A battery pack is loaded into a round waterproof housing, and a screwed nose then closes it. Something has to take up the play between them.

- Nominal gap between the pack's flat cover and the nose's end: 4 mm. It varies with the lengths of cells, frames and housing.
- Nose end: a flat ring from 70 to 76 mm in diameter, which turns as it is screwed home.
- Pack cover: flat, 75 mm in diameter, made of nylon. Its rim has one notch, 15 mm wide, which reaches in to 29 mm from the centre.
- Housing bore: 76.4 mm at its narrowest here.
- A coiled cable passes through the middle and must stay free.
- The pack may not rattle in surf, and the nose must still screw down by hand spanner.
- The space is dry; it is opened only for service.
- One per float, 150 a year.

Stacked lengths can't be held closely enough to clamp the pack hard, and a hard ring would either rattle or stop the nose. So the filler is soft: closed-cell foam, 6 mm thick in a 4 mm gap. Squeezed by a third, it still presses when the gap is a little larger and yields when it is smaller.

It is a ring, because the cable needs the middle. The outside is 75 mm, the same as the cover and 0.7 mm a side inside the bore. The inside is 68 mm, so the ring reaches just past the nose's inner edge and the nose always lands on foam.

The shape is flat, so it is laser-cut from sheet with no tool. The cover gives it a flat face for glue, but for 15 mm at the notch, which the foam bridges. That leaves the turning nose to slide on the other side.

The model, in build123d:

```python
"""Battery cushion."""

from build123d import *

HOLDER_R = 37.5
CUSHION_T = 6
CUSHION_BORE = 34


def outline_face(outline):
    """A face through (x, y) corners; (x, y, radius) is reached by an arc, clockwise if the radius is positive."""
    with BuildSketch() as face:
        with BuildLine():
            for a, b in zip(outline, outline[1:] + outline[:1]):
                if len(b) == 3:
                    RadiusArc(a[:2], b[:2], b[2])
                else:
                    Line(a[:2], b)
        make_face()
    return face.sketch


def turned(outline):
    """A body of revolution about z, from its (radius, z) outline."""
    with BuildPart() as body:
        with BuildSketch(Plane.XZ):
            add(outline_face(outline))
        revolve(axis=Axis.Z)
    return body.part


inner_r = CUSHION_BORE
outer_r = HOLDER_R
z0 = 0
z1 = CUSHION_T

result = turned([(inner_r, z0), (outer_r, z0), (outer_r, z1), (inner_r, z1)])
```
